Pruning shears cut by a blade passing a counter jaw. This part is that jaw, and also the core of the palm handle.

Positions are from the pivot centre with the tool open, x towards the jaws. The part turns +38° to shut.

- Runs on a 9.96 mm journal with 0.02 to 0.06 mm of play. The full round is 7 mm long from the bolt head and must also carry most of a 2.8 mm blade.
- The blade's flat face slides on it. Its edge is an arc of 43 mm radius about (30.5, 30), with its point at (68, 9).
- Stem load: up to 1,000 N, 30 mm out.
- Polyamide handle, joined for good, running back at 141° from the hub; its stop lug at 161°, 20 to 26 mm out, takes 1,300 N.
- A catch pivoted at (-14, -23.5) locks the shut tool: its nose, 12.5 mm long, points at 25° and must meet a square face. Force 77 N.
- Rain and sap. 100,000 a year.

Hook and blade wear on each other in the wet, so this is hardened 420 stainless. It is blanked with stock in the hollow, milled and drilled soft, hardened, ground and blackened.

At 4.5 mm thick it leaves 2.5 mm of full journal for the blade. The bore is ground to 10 mm, for 0.04 mm of play.

The hollow has the blade's radius, 43 mm, about (45, 10.5). Turned shut, its centre lies 6.2 mm from the blade's, so the edges overlap all along. A 60° bevel on the far side makes the counter edge. Behind a 3.5 mm land the jaw's face is 0.5 mm lower, which cuts rubbing and leaves room for sap.

A heel behind the hub stands square to the locked nose with 0.3 mm of play, so the push goes straight through the catch's pivot.

The tang reaches 50 mm out. Two 4 mm holes key the plastic moulded over it, and a shoulder backs the stop lug.

CAD program (CadQuery, mm):

```python
"""Hook."""

import math
import cadquery as cq


def polar(r, angle, at=(0, 0)):
    return at[0] + r * math.cos(math.radians(angle)), at[1] + r * math.sin(math.radians(angle))


STROKE = 38                                  # degrees from open to shut
HOOK_T = 4.5
HUB_R = 14.5
BORE_D = 10
HOOK_JAW = [(0, 0, 0), (-5, -19, 0), (33, -47, 48), (61, -34, 0), (58.5, -29, 0)]
HOLLOW_AT, HOLLOW_R, THROAT_R, HOOK_TIP_R = (45, 10.5), 43, 9, 1.8
LAND_W, RELIEF_CORNER = 3.5, 5
RELIEF_DEPTH = 0.5
COUNTER_ANGLE, COUNTER_TO = 60, 297          # the counter edge's bevel on the far side, and its end about HOLLOW_AT
HOOK_TANG = [(2, 14, 0), (-4, 16.5, 20), (-32, 39.5, 2.5), (-37.5, 32.5, 2.5), (-33, 26, 4), (-24.5, 22, 6), (-23.5, 12, 2.5), (-17, 8.5, 3), (-16, -6.5, 6)]
HOOK_KEYS_AT = [(-17.5, 19), (-29.5, 31.5)]
KEY_D = 4
CATCH_AT = (-14, -23.5)
CATCH_SWING = 30
NOSE_ANGLE = -5
NOSE_L = 12.5
LOCK_PLAY, HEEL_IN, HEEL_OUT = 0.3, 2.5, 3.8
ON_CATCH = cq.Location((*CATCH_AT, 0), (0, 0, 1), NOSE_ANGLE + CATCH_SWING)
SHUT = cq.Location((0, 0, 0), (0, 0, 1), -STROKE)
HEEL = [(SHUT * ON_CATCH * cq.Location((NOSE_L + LOCK_PLAY, y, 0))).toTuple()[0][:2] for y in (HEEL_IN, -HEEL_OUT)]

# The throat touches the hub from outside and the hollow from inside
hollow_far = math.hypot(*HOLLOW_AT)
throat_far = HUB_R + THROAT_R
throat_along = (hollow_far**2 + throat_far**2 - (HOLLOW_R - THROAT_R)**2) / (2 * hollow_far)
throat_angle = math.degrees(math.atan2(HOLLOW_AT[1], HOLLOW_AT[0]) - math.acos(throat_along / throat_far))
THROAT_AT = polar(throat_far, throat_angle)
start = throat_angle + 180
turn = math.degrees(math.atan2(THROAT_AT[1] - HOLLOW_AT[1], THROAT_AT[0] - HOLLOW_AT[0])) % 360


def way_out(inside, outside, r, at=(0, 0)):
    """Where the line from inside to outside leaves a circle."""
    length = math.dist(inside, outside)
    ux, uy = (outside[0] - inside[0]) / length, (outside[1] - inside[1]) / length
    px, py = inside[0] - at[0], inside[1] - at[1]
    along = px * ux + py * uy
    s = math.sqrt(along**2 - px**2 - py**2 + r**2) - along
    return inside[0] + s * ux, inside[1] + s * uy


def hook_blank():
    tip = way_out(HOOK_JAW[4][:2], HOOK_JAW[3][:2], HOLLOW_R, HOLLOW_AT)
    corners = [
        *HOOK_TANG[1:], (*HEEL[0], 0.8), (*HEEL[1], 1),
        *HOOK_JAW[1:3], (*HOOK_JAW[3][:2], HOOK_TIP_R), (*tip, HOOK_TIP_R),
    ]
    outline = (
        cq.Workplane("XY")
        .moveTo(*polar(HUB_R, throat_angle))
        .threePointArc(polar(HUB_R, 0), way_out(HOOK_TANG[0][:2], HOOK_TANG[1][:2], HUB_R))
    )
    for x, y, _ in corners:
        outline = outline.lineTo(x, y)
    blank = (
        outline
        .threePointArc(polar(HOLLOW_R, 270, HOLLOW_AT), polar(HOLLOW_R, turn, HOLLOW_AT))
        .threePointArc(polar(THROAT_R, (start + turn) / 2, THROAT_AT), polar(HUB_R, throat_angle))
        .close()
        .extrude(HOOK_T)
    )
    for x, y, radius in corners:
        if radius:
            blank = blank.edges(cq.selectors.NearestToPointSelector((x, y, HOOK_T / 2))).fillet(radius)
    return blank


def relief():
    """The hook's face lies lower behind its land, so that only the land rubs the blade."""
    floor = HOOK_T - RELIEF_DEPTH
    land = cq.Workplane("XY", origin=(*HOLLOW_AT, floor)).circle(HOLLOW_R + LAND_W).extrude(RELIEF_DEPTH)
    return (
        cq.Workplane("XY", origin=(-20, -HUB_R - 40, floor))
        .rect(90, 40, centered=False)
        .extrude(RELIEF_DEPTH)
        .cut(land)
        .edges("|Z")
        .edges(cq.selectors.NearestToPointSelector((0, -HUB_R, HOOK_T)))
        .fillet(RELIEF_CORNER)
    )


def counter_edge():
    """Throat and hollow, from near the hub out past the tip: centre, radius, first and last angle."""
    return [(THROAT_AT, THROAT_R, start + 15, turn), (HOLLOW_AT, HOLLOW_R, turn, COUNTER_TO)]


def make_hook():
    lean = 1 / math.tan(math.radians(COUNTER_ANGLE))
    hook = hook_blank().cut(relief())
    for at, radius, first, last in counter_edge():
        plane = cq.Plane((*at, 0), (*polar(1, first), 0), (*polar(1, first - 90), 0))
        bevel = (
            cq.Workplane(plane)
            .moveTo(radius - lean, HOOK_T + 1)
            .lineTo(radius - lean, -1)
            .lineTo(radius + (HOOK_T + 1) * lean, -1)
            .close()
            .revolve(last - first, (0, 0, 0), (0, 1, 0))
        )
        hook = hook.cut(bevel)
    bore = cq.Workplane("XY").circle(BORE_D / 2).extrude(HOOK_T)
    keys = cq.Workplane("XY").pushPoints(HOOK_KEYS_AT).circle(KEY_D / 2).extrude(HOOK_T)
    return hook.cut(bore).cut(keys)


result = make_hook()
```
